- Holds the lower end of an oil damper on the front floor tube of a mini stepper.
- Datum: the axis of the tube, which is horizontal and 38 mm across.
- The damper turns on an M8 bolt parallel to the tube, at the same height and 44 mm behind the datum.
- On the bolt sits a steel sleeve 20.7 mm long, to be clamped endwise. The damper's eye round it is 26 mm across.
- The damper's body, up to 38 mm across, begins 13 mm from the bolt's axis. It swings between 10° and 31° above the horizontal.
- Thrust: up to 1,575 N along the damper, toward the tube.
- Two per stepper, 200,000 a year, for indoor use.

A U bent from 3 mm S235 strip gives both cheeks and the back in one stamping, which pays for its progressive die at 200,000 a year. The cheeks stand 21 mm apart, so the 20.7 mm sleeve slips in and the bolt draws them onto it. The holes are 8.3 mm.

The cheeks end in a 9 mm radius about the bolt. The damper's body starts at 13 mm, so 4 mm stays free at every angle.

At 31° the thrust has a sideways part of about 800 N. It bends the cheeks 19 mm from the bolt, where the bends begin: 800 × 19 / 324 mm³ = 47 MPa.

The 18 mm wide back touches the round tube along its middle. That leaves a 2.3 mm groove at each edge for the weld. Powder coat follows.

CAD program (CadQuery, mm):

```python
"""Fork. Its back's outer face lies on z = 0, 19 mm behind the tube's axis; z points to the rear, and the bolt runs along x at z = 25."""

import cadquery as cq

STRIP_T, BEND_R = 3, 3  # the strip's thickness and inner bend radius
FORK_W, FORK_GAP, FORK_REACH, FORK_HOLE = 18, 21, 25, 8.3

gap = FORK_GAP
width = FORK_W
reach = FORK_REACH
hole = FORK_HOLE

inner = (
    cq.Workplane("XY", origin=(0, 0, STRIP_T))
    .box(gap, 2 * width, reach + width, centered=(True, True, False))
    .edges("|Y and <Z")
    .fillet(BEND_R)
)

profile = (
    cq.Workplane("YZ")
    .slot2D(2 * reach + width, width, 90)
    .moveTo(0, reach)
    .circle(hole / 2)
    .extrude(gap, both=True)
)

result = (
    cq.Workplane("XY")
    .box(gap + 2 * STRIP_T, 2 * width, reach + width, centered=(True, True, False))
    .edges("|Y and <Z")
    .fillet(BEND_R + STRIP_T)
    .cut(inner)
    .intersect(profile)
)
```
